We need a lid over the cutting-height knob on top of a robotic mower. It springs open when a catch is pressed and is shut by hand. Outdoors all year.

Millimetres, X forward, Y left, Z up from the ground under the rear axle. The recess it closes runs through 357/0, 341/±77, 299/±131, 215/±158 and 32/±147. Its floor is at Z 243 at X 32 and falls forward 1 in 8. The knob reaches Z 218.

Two hinge arms turn about X 6, Z 254, through 100 degrees. Their feet offer a face at Z 252 with 2.9 screws from below at X 58 and 74, Y ±105. Springs push it open with 0.78 N m in all when shut.

The catch fills X 329 to 354, Y ±34. Its rear lip has its underside at Z 221.6 and tips forward to release. A stop button fills X 34 to 102, Y ±93.5, with a bowed front. Quantity: 15,000 a year.

The springs lift with only 0.78 / 0.323 = 2.4 N at the catch, so one small hook in the middle is enough. It is 12 mm wide and reaches 1.6 mm under the catch's lip. A ramp at 30 degrees to the vertical pushes the catch aside when the hatch is pressed shut.

The harder load comes when someone leans on the open hatch and the arms meet their stop. Four ribs run forward from the hinge end, at Y ±113 and ±124, to carry that moment into the skin. Each hinge screw has its own boss, tied sideways by short ribs.

I mould it in ASA for the weather, 2.8 mm thick, with 1.2 mm of gap to the recess at the sides and nose, and 2.3 mm at the rear, where the edge swings back as the hatch opens. The rear is cut out round the stop button and the front round the catch. Two feet at Y ±96 rest on the recess floor, so a hand pressing on the nose is borne there and not by the hinge arms alone.

The part in CadQuery (millimetres):

```python
"""Hatch."""

import math
import cadquery as cq


def pairs(*spots):
    """Places (x, y) on the left, and the same on the right."""
    return [(x, s * y) for x, y in spots for s in ((1, -1) if y else (1,))]


DECK = [  # the surface of the mower's back, which the hatch's top continues
    [(-185, 0, 283), (-90, 0, 285), (30, 0, 281), (150, 0, 264), (270, 0, 241), (375, 0, 213)],
    [(-185, 70, 279), (-90, 70, 281), (30, 70, 277), (150, 70, 262), (270, 70, 240), (375, 70, 211)],
    [(-185, 140, 266), (-90, 140, 268), (30, 140, 265), (150, 140, 253), (270, 140, 234), (375, 140, 206)],
    [(-185, 210, 246), (-90, 210, 246), (30, 210, 246), (150, 210, 239), (270, 210, 222), (375, 210, 197)]]
STRIPE = [(225, 84), (342, 76), (437, 67), (500, 59), (520, 57)]  # half width of the centre strip
STRIPE_RISE = 0.8
HATCH_REAR = 32
HATCH_EDGE = [(357, 0), (353, 38), (341, 77), (324, 106), (299, 131), (263, 151), (215, 158), (137, 155), (HATCH_REAR, 147)]
TRAY_Z, TRAY_SLOPE = 243, -0.125  # floor of the recess under the hatch, at HATCH_REAR
GAP = 1.2
SMALL_PILOT = 2.3
SMALL_BOSS = 6
PLATEAU = [(78, 0, 92, 261, 262), (113, 11, 89, 270, 272.5), (229, 6, 83, 249, 251.5), (236, 6, 82.5, 245.8, 248.4), (271, 6, 81.5, 238.6, 241), (286, 0, 81, 230, 231.5)]  # hatch's raised middle: x, bow, half width, z at edge and centre
HATCH_WALL = 2.8
HINGE_Y = 105
HINGE_FOOT_Z = 252
HINGE_SCREWS = (58, 74)
CATCH_PLAN = [(329, 0), (333, 27), (350.2, 34), (353.6, 0)]
CATCH_Z = 225.2
CATCH_LIP_Z = 221.6
CATCH_HOOK = 1.6
STOP_REAR, STOP_CORNER, STOP_FRONT, STOP_HALF = 34, 84, 102, 93.5


def tan(degrees):
    return math.tan(math.radians(degrees))


def blend(points, t):
    """The point at t (0 to 1) on the clamped B-spline of these control points."""
    k = min(3, len(points) - 1)
    spans = len(points) - k
    knot = lambda i: min(max(i - k, 0), spans)
    first = min(max(int(t * spans), 0), spans - 1)
    p = points[first:first + k + 1]
    for r in range(1, k + 1):
        shares = [(t * spans - knot(first + j)) / (knot(first + j + k + 1 - r) - knot(first + j)) for j in range(r, k + 1)]
        p = [tuple(u + (v - u) * s for u, v in zip(a, b)) for a, b, s in zip(p, p[1:], shares)]
    return p[0]


def patch(net, inset=0.0):
    """The surface of a control net, moved inward by inset."""
    if net[0][0][1] == 0:
        net = [[(x, -y, z) for x, y, z in row] for row in net[:0:-1]] + net
    across, along, grid = 3 * len(net) + 2, 4 * len(net[0]), []
    for i in range(across + 1):
        row, beside = ([blend(column, i / across + d) for column in zip(*net)] for d in (0, 1e-4))
        grid.append([])
        for j in range(along + 1):
            p = cq.Vector(blend(row, j / along))
            normal = (cq.Vector(blend(row, j / along + 1e-4)) - p).cross(cq.Vector(blend(beside, j / along)) - p)
            grid[-1].append(p - (normal * 1e6).normalized() * inset)
    return cq.Face.makeSplineApprox(grid, tol=0.03, minDeg=3)


def both(half):
    """Points (x, y) of a left half that starts on the centre line, as one run from the right to the left."""
    return [(x, -y) for x, y in half[:0:-1]] + list(half)


def outline(half, inset, z):
    """A smooth U through a half outline, moved inward by inset and closed by a straight line."""
    curve = cq.Edge.makeSpline([cq.Vector(x, y, 0) for x, y in both(half)])
    spots = [curve.positionAt(k / 48) + cq.Vector(0, 0, 1).cross(curve.tangentAt(k / 48)) * inset for k in range(49)]
    return cq.Workplane(origin=(0, 0, z)).spline(spots, parameters=list(range(49))).close()


def slab(profile):
    """A side profile (x, z), run across the whole width."""
    return cq.Workplane("XZ").polyline(profile).close().extrude(400, both=True)


def block(x0, x1, y0, y1, z0, z1):
    return cq.Workplane(origin=(x0, y0, z0)).box(x1 - x0, y1 - y0, z1 - z0, centered=False)


def ruled(*sections):
    """A solid through polygons of as many corners each."""
    return cq.Workplane(obj=cq.Solid.makeLoft([cq.Wire.makePolygon([cq.Vector(*p) for p in s], close=True) for s in sections], True))


def cone(x, y, root, tip, d, draft=0.6):
    """A boss: d across at its tip, and wider toward its root."""
    height = abs(tip - root)
    return cq.Workplane(obj=cq.Solid.makeCone(d / 2 + height * tan(draft), d / 2, height, cq.Vector(x, y, root), cq.Vector(0, 0, tip - root)))


def rib(a, b, root, tip, thickness=1.8, draft=0.55):
    """A rib from a to b in plan, of that thickness at its root."""
    length, slim = math.dist(a, b), 2 * abs(tip - root) * tan(draft)
    middle = ((a[0] + b[0]) / 2, (a[1] + b[1]) / 2, root)
    return (
        cq.Workplane(cq.Plane(middle, (b[0] - a[0], b[1] - a[1], 0), (0, 0, 1)))
        .rect(length, thickness)
        .workplane(offset=tip - root)
        .rect(length - slim, thickness - slim)
        .loft(ruled=True)
    )


def tray_z(x):
    return TRAY_Z + TRAY_SLOPE * (x - HATCH_REAR)


def deck(inset):
    """All that lies under the deck's surface."""
    return cq.Workplane(obj=cq.Solid.extrudeLinear(patch(DECK, inset), cq.Vector(0, 0, -150)))


def stripe(rear, bottom):
    """The centre strip's plan, as a prism."""
    right = [(x, -y) for x, y in STRIPE[::-1]]
    plan = cq.Workplane(origin=(0, 0, bottom)).spline(STRIPE).lineTo(*right[0]).spline(right).close()
    return plan.extrude(200).intersect(block(rear, 560, -100, 100, 0, 400))


def plateau(inset):
    def section(x, bow, half, edge, centre):
        edge, centre, half = edge - inset, centre - inset, half - 0.45 * inset
        top = cq.Edge.makeThreePointArc(cq.Vector(x, -half, edge), cq.Vector(x + bow, 0, centre), cq.Vector(x, half, edge))
        corners = [cq.Vector(x, half, edge), cq.Vector(x, half + 14, edge - 18), cq.Vector(x, -half - 14, edge - 18), cq.Vector(x, -half, edge)]
        return cq.Wire.assembleEdges([top] + [cq.Edge.makeLine(a, b) for a, b in zip(corners, corners[1:])])
    return cq.Workplane(obj=cq.Solid.makeLoft([section(*row) for row in PLATEAU], True))


def stop_plan(z, inset):
    """The stop button's outline: straight behind and at the sides, bowed in front."""
    y, rear = STOP_HALF - inset, STOP_REAR + inset
    return (
        cq.Workplane(origin=(0, 0, z))
        .moveTo(STOP_CORNER - inset, -y)
        .threePointArc((STOP_FRONT - inset, 0), (STOP_CORNER - inset, y))
        .lineTo(rear, y)
        .lineTo(rear, -y)
        .close()
        .val()
    )


def catch_plan(z, grow, front=0):
    (x0, _), (x1, y1), (x2, y2), (x3, _) = CATCH_PLAN
    y2 += grow + front * (y2 - y1) / (x2 - x1)
    return (
        cq.Workplane(origin=(0, 0, z))
        .moveTo(x1 - grow, y1 + grow)
        .threePointArc((x0 - grow, 0), (x1 - grow, -y1 - grow))
        .lineTo(x2 + front, -y2)
        .threePointArc((x3 + front, 0), (x2 + front, y2))
        .close()
    )


def hatch_room():
    return deck(HATCH_WALL).union(plateau(HATCH_WALL))


hatch = deck(0).union(deck(-STRIPE_RISE).intersect(stripe(281, 190))).union(plateau(0))
hatch = hatch.intersect(outline(HATCH_EDGE + [(-20, 143)], GAP, 195).extrude(100).intersect(block(STOP_REAR + 0.3, 400, -200, 200, 0, 400)))

places = pairs(*((x, HINGE_Y) for x in HINGE_SCREWS))
bosses = [cone(x, y, 272, HINGE_FOOT_Z, SMALL_BOSS) for x, y in places]
under_tray = slab([(280, 190), (320, 190), (320, tray_z(320)), (280, tray_z(280))])
feet = [rib((296, y), (310, y), 232, 200, 2.2).cut(under_tray) for _, y in pairs((0, 96))]
web = lambda x0, z0, x1, z1, y: ruled(*[[(x0, y - t, z0 + h), (x1, y - t, z1 + h), (x1, y + t, z1 + h), (x0, y + t, z0 + h)] for h, t in ((0, 0.7), (26, 0.97))])
ribs = [web(48, 244, x, z, y) for x, z, side in ((280, 221, 113), (240, 232, 124)) for _, y in pairs((0, side))]  # they take the hinge's moment at its stop
ribs += [rib((x, y), (x, 1.18 * y), 272, HINGE_FOOT_Z + 0.4, 2) for x, y in places]
room = hatch_room().val().cut(*[s.val() for s in bosses + feet + ribs])
hatch = hatch.cut(cq.Workplane(obj=room))

hatch = hatch.cut(cq.Workplane(origin=(0, 0, 250)).pushPoints(places).circle(SMALL_PILOT / 2).extrude(HINGE_FOOT_Z + 9.5 - 250))
stop = cq.Workplane(obj=cq.Solid.makeLoft([stop_plan(250, -GAP + 0.2), stop_plan(285, -GAP - 0.5)], True))
hatch = hatch.cut(stop.union(block(0, 40, -STOP_HALF - 1, STOP_HALF + 1, 250, 285)))
hatch = hatch.cut(catch_plan(205, 1, 8).extrude(30))

x, barb = CATCH_PLAN[0][0], CATCH_LIP_Z - 0.25  # the hook that the catch holds down; its 30 degree ramp starts well behind the catch's edge
hook = [(x - 3.6, CATCH_Z - 1.5), (x - 3.4, barb - 6.8), (x - 2, barb - 6.8), (x + CATCH_HOOK, barb - 0.6), (x + CATCH_HOOK, barb), (x - 1.1, barb), (x - 1.2, CATCH_Z - 1.5)]
hatch = hatch.union(slab(hook).intersect(rib((x - 5, 0), (x + 3, 0), CATCH_Z, barb - 7, 12, 0.6)))

result = hatch
```
